Visitors see this part first: the white front half of a standing robot's body. Heights are from the floor, radii from the vertical axis.

- Outside: a round body through radius/height 260/258, 256/277, 246/402, 226/509, 160/807 and 95/1106 mm.
- It ends at 258 mm, over a bowl whose rim is at 256.5 mm, and at 1,098 mm, under a collar that starts at 1,099 mm and reaches down inside at 92.6 mm radius.
- It meets the rear half on the side-to-side plane through the axis, with a 0.5 mm seam.
- Flat ribs 12 mm thick, centred on that plane, are bonded to its inside and carry it.
- A bow-shaped rib, from 280 to 292 mm, is bonded to its inside from one flat rib to the other, and keeps its lower edge over the bowl's rim.
- The belly is marked by a shallow oval relief, about 350 mm wide and 500 mm high, that reads under ceiling light.
- No fastening or hole may show.
- Hand pushes, 5 to 35 °C, 12 a year.

A smooth shell 840 mm tall, at a dozen a year, suits thermoforming: one tool and one sheet, with no joints to fill. ABS forms well, bonds to the ribs and takes paint.

The split plane passes through the axis, where the half is widest, so the shell draws straight off its tool. The edge stops 0.25 mm short of the plane, which is half the seam. The wall is 3.2 mm. With the ribs bonded behind it, the shell needs no holes at all.

The belly is sunk 4 mm, formed with the rest. Its bevel is about 4 mm wide at the top and 34 mm at the bottom. The lower bevel faces slightly upward and catches ceiling light, while the upper edge stays a thin dark line. The bevel also slopes outward all round, so it does not lock on the tool.

The model, in build123d:

```python
"""Body shell."""

import functools
import math
from build123d import *

UP = (0, 0, 1)
PROFILE_PLANE = Plane.XZ.rotated((0, 0, -18))  # keeps the revolved surface's seam line clear of the belly
BODY_WALL, BODY_CORNER, SEAM_Z, SEAM_R, NECK_Z = 3.2, 7, 258, 260, 1106
BODY = 89, ((256, 277), (246, 402), (226, 509), (160, 807), (95, NECK_Z))
SHELL_TOP_Z = 1098
SIDE_GAP = 0.5
BELLY_DEPTH = 4
BELLY_EDGE = ((0, 831), (42, 819), (80, 781), (112, 719), (145, 625), (170, 505), (175, 428), (156, 373), (115, 345), (60, 332), (0, 328))
BELLY_FLOOR = ((0, 827), (40, 815.5), (77, 779), (108.5, 717.5), (141.5, 624), (165, 509), (162, 447), (143, 402), (104, 376), (55, 365), (0, 362))


def at(point, way=UP, x=None):
    """A place whose z runs along way."""
    return Location(Plane(point, x_dir=x, z_dir=way))


def polar(radius, angle):
    return radius * math.cos(math.radians(angle)), radius * math.sin(math.radians(angle))


@functools.cache
def meridian(profile, inset=0):
    """The chain of tangent arcs of a profile, or its parallel further in."""
    heading, points = Vector(*polar(1, profile[0])), profile[1]
    arcs = []
    for start, end in zip(points, points[1:]):
        arc = Edge.make_tangent_arc(start, heading, end)
        heading = arc % 1
        arcs.append(Edge.make_three_point_arc(*(arc @ t + (arc % t).rotate(Axis.Z, 90) * inset for t in (0, 0.5, 1))))
    return Wire(arcs)


def radius_at(profile, z):
    arc = next(e for e in meridian(profile).edges() if (e @ 0).Y <= z <= (e @ 1).Y)
    centre = arc.arc_center
    return centre.X + math.copysign(math.sqrt(arc.radius ** 2 - (z - centre.Y) ** 2), (arc @ 0.5).X - centre.X)


@functools.cache
def swell(profile, inset=0):
    """The solid of revolution inside a profile."""
    curve = meridian(profile, inset)
    start, end = curve @ 0, curve @ 1
    with BuildPart() as solid:
        with BuildSketch(PROFILE_PLANE):
            with BuildLine():
                add(curve)
                Polyline(end, (0, end.Y), (0, start.Y), start)
            make_face()
        revolve(axis=Axis.Z)
    return solid.part


def whole(half):
    return [*half, *((-x, z) for x, z in half[-2:0:-1])]


def loop(points):
    """A smooth closed curve; loops of as many points loft point to point."""
    return Wire([Edge.make_spline(points, periodic=True, parameters=list(range(len(points) + 1)))])


def block(place, size, start, end, corner=0, centre=(0, 0)):
    """An oblong prism along the z of a place."""
    with BuildPart() as prism:
        with BuildSketch(Plane.XY.offset(start)):
            with Locations(centre):
                RectangleRounded(*size, corner) if corner else Rectangle(*size)
        extrude(amount=end - start)
    return place * prism.part


def on_body(x, z):
    """The place on the body's back, with z along its normal."""
    r = radius_at(BODY, z)
    y, slope = math.sqrt(r * r - x * x), (radius_at(BODY, z - 5) - radius_at(BODY, z + 5)) / 10
    return at((x, y, z), (x / r, y / r, slope))


HERE = Location()


def belly(inset):
    """The shallow oval sunk into the front; its bevel widens downward."""
    rims, floors = ([Rot(0, 0, 180) * on_body(-x, z) for x, z in whole(half)] for half in (BELLY_EDGE, BELLY_FLOOR))
    edge, floor = [], []
    for k, (a, b) in enumerate(zip(rims, floors)):
        across = (rims[(k + 1) % len(rims)].position - rims[k - 1].position).cross(-a.z_axis.direction).normalized()
        mitre = across * inset * math.tan(math.atan(BELLY_DEPTH / (a.position - b.position).dot(across)) / 2)
        edge.append((a * Pos(0, 0, -inset)).position + mitre)
        floor.append((b * Pos(0, 0, -inset - BELLY_DEPTH)).position + mitre)
    outer, inner = ([p + (p - q) * 0.5 for p, q in zip(a, b)] for a, b in ((edge, floor), (floor, edge)))
    sections = [[Vector(p.X, -300, p.Z) for p in outer], outer, inner, [Vector(p.X, -40, p.Z) for p in inner]]
    return Solid.make_loft([loop(s) for s in sections], ruled=True) - swell(BODY, inset + BELLY_DEPTH)


def body_section(inset):
    """Half a section of the body's outside, or of the inside of its wall; it runs on past both ends of the shells to the forming tool's rounded ends."""
    curve, band = meridian(BODY, inset), Vector(SEAM_R - inset, SEAM_Z)
    foot, top = 2 * band - curve @ 0, curve @ 1
    with BuildSketch() as section:
        with BuildLine():
            add(curve)
            Polyline(top, (0, top.Y + 10), (0, foot.Y - 25), foot, curve @ 0)
        make_face()
        fillet([section.vertices().sort_by_distance(corner)[0] for corner in (foot, top)], BODY_CORNER)
    return section.sketch


@functools.cache
def body_form(inset=0):
    with BuildPart() as form:
        revolve(PROFILE_PLANE * body_section(inset), Axis.Z)
        add(belly(inset), mode=Mode.SUBTRACT)
    return form.part


side = -1

with BuildPart() as half:
    add(body_form())
    add(block(HERE, (600, 300), SEAM_Z, SHELL_TOP_Z, centre=(0, side * (150 + SIDE_GAP / 2))), mode=Mode.INTERSECT)
    add(body_form(BODY_WALL), mode=Mode.SUBTRACT)

result = half.part
```
